- Fixed axle for an intermediate gear in a robot's wrist. Two such gears stand in line between motor pinion and driven wheel.
- Datum: the machined face of the aluminium wrist housing.
- Housing: a 20 mm reamed hole, 8 mm deep, with an M10 thread below it.
- Gear: runs on a 6205 ball bearing (25 × 52 × 15 mm), which must lie between 13.5 and 28.5 mm above the face.
- Tooth load: 440 N from each neighbouring gear at peak. Both push the same way, 21 mm above the face.
- The gear turns at up to 1,800 rpm, in oil.
- A cover leaves 39 mm above the face.
- Gear and bearing come off outward for service.
- 20 a year.

The two tooth forces add up to 880 N, or 18 Nm at the housing face. An aluminium hole 8 mm deep shouldn't carry that by itself. The pin therefore has a 32 mm collar that is clamped flat on the face by one M10 screw through its middle, while the 20 mm spigot only locates it. Without the clamp's help, the bored spigot would see about 31 MPa at its neck.

A lathe tool leaves a radius of about 0.4 mm in the corner between spigot and collar. The hole has a sharp edge and only 0.025 mm of play a side, so on a plain spigot that radius would hold the collar about 0.26 mm off the face. The spigot is therefore necked to 19 mm next to the collar. There the radius ends at 19.8 mm across, inside the hole, and the collar lies flat. Below the neck, 4.5 mm of full diameter remain to locate the pin.

The collar is 13.5 mm high, so its top is also the shoulder for the bearing's inner ring. Above it the journal is 0.02 mm under 25 mm, a push fit that lets bearing and gear come off by hand. It ends level with the bearing, where a large washer under the screw's head keeps the ring on.

All diameters share one axis and there is a plain 11 mm bore, so it is turned from C45 bar. Blackening is enough protection in oil.

The part in CadQuery (millimetres):

```python
"""Idler pin."""

import cadquery as cq

PLAY = 0.05  # running and slip fits
SNUG = 0.02  # play of the journal in the bearing's bore

# The neck under the collar keeps the tool's radius clear of the hole's edge
IDLER_PIN_PROFILE = (
    (5.5, -7),
    (9.5, -7),
    (10 - PLAY / 2, -6.5),
    (10 - PLAY / 2, -2),
    (9.5, -1),
    (9.5, 0),
    (16, 0),
    (16, 13.5),
    (12.5 - SNUG / 2, 13.5),
    (12.5 - SNUG / 2, 28),
    (12, 28.5),
    (5.5, 28.5),
)

result = cq.Workplane("XZ").polyline(IDLER_PIN_PROFILE).close().revolve(360, (0, 0), (0, 1))
```
